We need a cap to close the service opening of a robot's wrist and carry the two buttons with which people teach it by hand.

The wrist's flat face is 172 across, with an opening 132 across and six M3 threads, 7 deep, on a 144 circle. Take that face as the datum.

The buttons are bought. Each has an M16 × 1 thread reaching 14 behind an 18 mm collar, and a nut 3 thick. Their middles should be at least 60 apart, so that a gloved thumb finds only one. Nothing of them may reach below the face, where leads and a connector lie.

It will be pressed, leaned on and knocked against studs, in dusty rooms. Nothing sharp may face people. The quantity is 20 a year, and the cap comes off for service.

At 20 a year a mould would never pay, so the cap is printed in PA12 powder and painted. Printing also lets bosses and ribs stand anywhere under a dome.

The dome is 166 mm across, 3 inside the wrist's edge, and 28 high, with a wall of about 3 mm. Its curve has no sharp corner toward people, and the height keeps the buttons' tails above the face. A ring under it dips 3 mm into the opening with 1 mm of play all round. It guides the cap into place and stiffens the dome; the screws, with 0.2 mm of play round them, centre it.

Six bosses take M3 × 8 screws. Their heads sit sunk on a 2 mm floor, which leaves 6 mm of thread.

The buttons stand 72 mm apart, 38 and 34 from the middle. Each has a 26 mm boss merged into the dome all round, with a flat 19 mm seat and 6 mm of material under the collar, so a hard push goes into the whole dome. The nut still finds full thread.

The wells of the screws and buttons break through the dome. Left as cut, their rims would be sharp toward people, of only about 50° on the outer side of each screw. So they are rounded, to a radius of 1 mm at the screws and 0.4 mm at the buttons, where the well's outer side is only 0.6 mm deep and the rounding takes 0.5 of it.

The model, in CadQuery:

```python
"""Wrist cap."""

import math
import cadquery as cq

CLEAR = {3: 3.4, 4: 4.5, 5: 5.5, 6: 6.6, 8: 9, 12: 13.5}
CAP_HEAD = {3: 5.5, 4: 7, 5: 8.5, 6: 10, 8: 13, 12: 18}  # ISO 4762
LEAD = 0.5  # lead-in chamfer
WRIST_RIM, WRIST_CAP, WRIST_DOME = 86, 83, 28
DOME = [(1, 0.08), (0.93, 0.33), (0.7, 0.67), (0.35, 0.92), (0, 1)]  # radius and height of caps and covers
RIM_LAND = 20
CAP_INSET = 14
CAP_SCREWS = 6
CAP_M = 3
COVER_WALL = 2.5
BUTTON_D, BUTTON_AT = 16, (-38, 34)  # teach buttons, across the wrist cap


def circle_of(d, count, start=0):
    return [(d / 2 * math.cos(math.radians(start + 360 * k / count)), d / 2 * math.sin(math.radians(start + 360 * k / count))) for k in range(count)]


def bores(points, d, z0, z1):
    """Round holes (or bosses) at points, between two heights."""
    return cq.Workplane("XY", origin=(0, 0, z0)).pushPoints(points).circle(d / 2).extrude(z1 - z0)


def under_skin(r, height):
    """The body of a cover up to 1 under its skin, where its bosses and its lip end."""
    curve = [(a * r - 1 if a else 0, b * height - 1) for a, b in DOME]
    return (
        cq.Workplane("XZ")
        .moveTo(0, -3)
        .lineTo(r - 1, -3)
        .lineTo(*curve[0])
        .spline(curve[1:], includeCurrent=True)
        .close()
        .revolve()
    )


def domed(r, height, holes, way):
    """A cover on z = 0 with sunk screw bosses, and a lip that guides it into the opening of radius way; the screws centre it."""
    outside = [(a * r, b * height) for a, b in DOME]
    inside = [(a * (r - COVER_WALL), b * height - COVER_WALL - 0.5) for a, b in DOME[1:]]
    skin = (
        cq.Workplane("XZ")
        .moveTo(r, 0)
        .lineTo(*outside[0])
        .spline(outside[1:], includeCurrent=True)
        .lineTo(*inside[-1])
        .spline(inside[-2::-1], includeCurrent=True)
        .lineTo(inside[0][0], 0)
        .close()
        .revolve()
        .rotate((0, 0, 0), (0, 0, 1), 30)  # the skin's seam lies between two screws, clear of their rims
    )
    lip = (
        cq.Workplane("XZ")
        .polyline([(way - 3, -3), (way - 1 - LEAD, -3), (way - 1, -3 + LEAD), (way - 1, height), (way - 3, height)])
        .close()
        .revolve()
    )
    fittings = lip.union(bores(holes, CAP_HEAD[CAP_M] + 6, 0, height)).intersect(under_skin(r, height))
    return (
        skin.union(fittings)
        .cut(bores(holes, CLEAR[CAP_M], -1, height))
        .cut(bores(holes, CAP_HEAD[CAP_M] + 1.5, 2, height))
    )


def well_rims(cover, wells, d, floor):
    """The edges where round wells break through the skin: on the wells' walls, and clear of their floor."""

    def is_rim(edge):
        middle = edge.positionAt(0.5)
        on_wall = any(abs(math.dist(well, (middle.x, middle.y)) - d / 2) < 0.01 for well in wells)
        return on_wall and edge.BoundingBox().zmin > floor + 0.1

    return cover.edges().filter(is_rim)


BUTTON_Z = 0.76 * WRIST_DOME

screws = circle_of(2 * (WRIST_RIM - CAP_INSET), CAP_SCREWS)
buttons = [(0, y) for y in BUTTON_AT]

cap = domed(WRIST_CAP, WRIST_DOME, screws, WRIST_RIM - RIM_LAND)
bosses = bores(buttons, BUTTON_D + 10, BUTTON_Z - 6, WRIST_DOME).intersect(under_skin(WRIST_CAP, WRIST_DOME))  # each joins the dome all round
cap = (
    cap.union(bosses)
    .cut(bores(buttons, BUTTON_D + 3, BUTTON_Z, WRIST_DOME))
    .cut(bores(buttons, BUTTON_D + 0.2, 0, BUTTON_Z))
)
cap = well_rims(cap, screws, CAP_HEAD[CAP_M] + 1.5, 2).fillet(1)
cap = well_rims(cap, buttons, BUTTON_D + 3, BUTTON_Z).fillet(0.4)  # the shallowest side is only 0.6 deep

result = cap
```
